When a mower's hood is up, a telescopic stay holds it. The stay's lower eye needs a fixed pivot on the roll bar, and that is this part. The roll bar is an upright steel tube of 50 mm there; take its axis as the datum.

The eye swings in a fore-and-aft plane, and its outboard face is 94 mm inboard of the tube's axis. It is 9.6 mm wide and turns on a shoulder screw with an 8 mm shoulder, 10 mm long, and 11 mm of M6 thread. The stay pushes or pulls with up to 500 N, gusts included, square to the screw. The part is outdoors and gets rained on when the hood is open. There is one per machine, so 200 a year.

The eye stands off the tube, so the part is a short round bar welded to the tube at one end, with a thread in the other. The length follows from the neighbours: 94 - 25 = 69 mm.

I saw it from 20 mm S355 bar. The middle of the eye is 74 mm from the tube's wall, so 500 N bends the root with 37 N m. The section modulus of 785 mm3 turns that into 47 MPa, which also leaves the weld lightly loaded.

The saw cut is square at both ends. Against the round tube it leaves a gap of about 2 mm at the sides, which the weld fills, so I don't notch it. The M6 thread is 14 mm deep, 3 mm more than the screw needs. The shoulder then seats on the bar's face before the thread runs out.

The model, in CadQuery:

```python
"""Stay post. z starts at the threaded face, beside the eye, and runs outboard to the tube, whose axis crosses at z = 94. HOOP_X and STAY_X count from the machine's middle."""

import cadquery as cq


HOOP_D = 50
HOOP_X = 335
STAY_X = 241
STAY_POST_D, STAY_POST_LONG, STAY_THREAD = 20, HOOP_X - HOOP_D / 2 - STAY_X, 14
profile = [(6, 0), (STAY_POST_D, 0), (STAY_POST_D, STAY_POST_LONG), (0, STAY_POST_LONG), (0, STAY_THREAD + 5.5), (5, STAY_THREAD + 4), (5, STAY_THREAD), (6, STAY_THREAD)]

result = (
    cq.Workplane("XZ")
    .polyline([(d / 2, z) for d, z in profile])
    .close()
    .revolve(360, (0, 0), (0, 1))
)
```
